Swarf and offcuts fall on the track of a 5 t rail cart. Something must push them off the rail before a wheel meets them.

- It bolts to the outer face of a 10 mm cross plate ahead of each wheel. The plate's lower edge is 50 above the rail top.
- Two M12 threads in that plate lie 70 apart, 90 above the rail top, centred 20 outboard of the rail's inner face.
- The rail head is about 70 wide.
- The gap over the rail should be 10, and adjustable by several millimetres each way as wheels wear and shims change.
- If an object jams, the drive can push with up to 4.8 kN, toward the cross plate.
- Number: 240 a year, replaceable with one spanner.

This is a wearing plate, so I keep it flat and cheap: 10 mm S235, laser-cut with its slots and painted.

It is 120 wide, which covers the rail head and reaches 40 mm inside the rail's inner face. At 110 high, with the bolts 80 above its lower edge, it sits 10 over the rail. The two upright slots are 13.5 wide and give 8 mm each way, so the gap can be set from 2 to 18.

The blade stands 40 mm below the cross plate that backs it. A jam at its lower edge bends it there with 4.8 kN x 40 = 192 N m. Its section modulus is 120 x 10² / 6 = 2,000 mm³, so the stress is 96 MPa, well under the yield of 235. A 6 mm plate would see 267 MPa and bend. The corners are rounded to 5.

The model, in build123d:

```python
"""Sweeper blade."""

from build123d import *

PLATE = 10
BLADE_W = 120
BLADE_H = 110
BLADE_BOLTS = 70
BLADE_BOLT_UP = 80
BLADE_SET = 16
CLEAR = {4: 4.5, 5: 5.5, 6: 6.6, 8: 9, 10: 11, 12: 13.5, 16: 17.5}

with BuildPart() as plate:
    with BuildSketch():
        RectangleRounded(BLADE_W, BLADE_H, PLATE / 2, align=(Align.CENTER, Align.MIN))
        with Locations((0, BLADE_BOLT_UP)):
            with GridLocations(BLADE_BOLTS, 0, 2, 1):
                SlotCenterToCenter(BLADE_SET, CLEAR[12], rotation=90, mode=Mode.SUBTRACT)
    extrude(amount=PLATE)

result = plate.part
```
